- The arm carries one hub-motor wheel of a robot and swings on a cross pin. 400 a year; keep it light.
- Datum: pivot axis; y forward, z up.
- Pivot: two flanged bushes, 32 mm outside, 16.5 mm under the flange, one from each side.
- Motor axle at y −127, z 18.5: 25 mm across, with level flats 22 apart and 35.5 long. The motor goes in from below and is held by a cap with four M6 screws, 18 × 38 mm apart.
- Wheel: 840 N up, 77 mm beside the arm; 36 N m peak torque.
- The front end rests on a level pad at z 40.8, which starts at y 110.
- Spring: 30 mm across, on a 3 mm washer whose top is at z 20, y −210; 96 N. A 12.7 mm rod hangs through it.
- A 6 mm crosswise dowel at y 67, z 38 swings 7° down from there, relative to the arm.

Bores, a fitted groove and a spring pocket in one lever call for machining. 6061-T6 flat bar, 35 mm thick, keeps it light and fills the length of the axle's flats.

The groove is 25.1 wide and 21 deep for flats 22 apart. The cap therefore closes with 1 mm to spare and always clamps the axle. The wheel's offset gives 840 × 77 = 65 N m, which the 35 mm grip takes. Above the groove 22 mm of metal remains.

At the pivot the wheel's moment is 840 × 127 = 107 N m. Even with the 32 mm bore taken out, the deepened belly keeps this near 10 MPa.

The front end is flat underneath and reaches y 128, on the pad. The tail has a 31 mm pocket, 7 deep, for spring and washer, and a 19 mm hole so that the rod stays free as the arm tilts. The dowel moves 9.4 mm, so its hole is 16.

CAD program (CadQuery, mm):

```python
"""Swing arm. The motor's axle lies in its groove, the castor's pad under its nose and the spring in its tail.."""

import math
import cadquery as cq

PITCH = {3: 0.5, 4: 0.7, 5: 0.8, 6: 1, 8: 1.25, 10: 1.5}
WELD_LAND = 4
CASTOR_H = 100
CASTOR_PLATE = (95, 70, 3)
WHEEL_D = 165
AXLE_Z = WHEEL_D / 2
AXLE_D = 25
AXLE_FLATS = 22
ARM_W, ARM_AXLE, ARM_CASTOR, ARM_SPRING, ARM_TAIL, ARM_NOSE = 35, 127, 180, 210, 232, 128  # from the pivot
ARM_BACK, ARM_WAIST, ARM_KEEL, ARM_KEEL_R, ARM_R, TAIL_H, NOSE_H = 22, 30, 27, 25, 12, 15.5, 17.5  # over the axle, over and under the pivot
PIVOT_Z = 64
BUSH_OD = 32
KEEPER_HOLE = 16
KEEPER_AT = (77, 26)
GROOVE_W = AXLE_D + 0.1
GROOVE_R = 6.5
CLAMP_GAP = 1
CAP_L = 56
CAP_SCREWS = (18, 38)
CAP_THREAD = 17
CLAMP_Z = AXLE_Z - AXLE_FLATS / 2 + CLAMP_GAP - PIVOT_Z  # the arm's underside at the axle and the tail, over the pivot
CASTOR_PAD_T, PAD_TONGUE = 4.76, 22
NOSE_Z, ARM_NECK = CASTOR_H + CASTOR_PAD_T - PIVOT_Z, ARM_CASTOR - CASTOR_PLATE[0] / 2 - PAD_TONGUE - WELD_LAND
POCKET_D = 31
POCKET_DEEP = 7
TAIL_HOLE = 19


def polar(centre, r, angle):
    return (centre[0] + r * math.cos(math.radians(angle)), centre[1] + r * math.sin(math.radians(angle)))


def arm_blank():
    """The swing arm from the side, with the pivot at the origin."""
    back, nose, tail, block = CLAMP_Z - CLAMP_GAP + AXLE_FLATS + ARM_BACK, NOSE_Z + NOSE_H, CLAMP_Z + TAIL_H, CAP_L / 2 + WELD_LAND
    bends = [(block - ARM_AXLE, CLAMP_Z), (ARM_NECK, NOSE_Z), (ARM_NOSE, nose), (ARM_NECK - ARM_R, nose), (0, ARM_WAIST), (block - ARM_AXLE, back), (-block - ARM_AXLE, back), (tail - back - block - ARM_AXLE, tail)]
    outline = [(-ARM_TAIL, CLAMP_Z), bends[0], (0, -ARM_KEEL), bends[1], (ARM_NOSE, NOSE_Z), *bends[2:], (-ARM_TAIL, tail)]
    blank = cq.Workplane("YZ").polyline(outline).close().extrude(ARM_W / 2, both=True)
    blank = blank.edges("|X").edges("<Z").fillet(ARM_KEEL_R)
    corners = [blank.edges("|X").edges(cq.selectors.NearestToPointSelector((0, y, z))).val() for y, z in bends]
    return blank.newObject(corners).fillet(ARM_R)


def tapped_hole(places, d, depth):
    """A blind thread, with the tap drill running on three pitches further."""
    thread = places.circle(d / 2).extrude(depth)
    drill = places.circle(round(d - PITCH[d], 1) / 2).extrude(depth + 3 * PITCH[d])
    return thread.union(drill)


bores = (
    cq.Workplane("YZ")
    .circle(BUSH_OD / 2)
    .extrude(ARM_W, both=True)
    .pushPoints([polar((0, 0), *KEEPER_AT)])
    .circle(KEEPER_HOLE / 2)
    .extrude(ARM_W, both=True)
)
groove = (
    cq.Workplane("YZ", origin=(0, -ARM_AXLE, CLAMP_Z))
    .box(GROOVE_W, 2 * (AXLE_FLATS - CLAMP_GAP), 2 * ARM_W)
    .edges("|X")
    .fillet(GROOVE_R)
)

arm = (
    arm_blank()
    .cut(bores)
    .cut(groove)
    .edges("%CIRCLE")
    .filter(lambda edge: abs(edge.radius() - BUSH_OD / 2) < 0.01)
    .chamfer(0.5)
)
arm = (
    arm.copyWorkplane(cq.Workplane("XY", origin=(0, -ARM_SPRING, CLAMP_Z + TAIL_H)))
    .cboreHole(TAIL_HOLE, POCKET_D, POCKET_DEEP)
)
cap_screws = cq.Workplane("XY", origin=(0, -ARM_AXLE, CLAMP_Z)).rarray(*CAP_SCREWS, 2, 2)
arm = arm.cut(tapped_hole(cap_screws, 6, CAP_THREAD))

result = arm
```
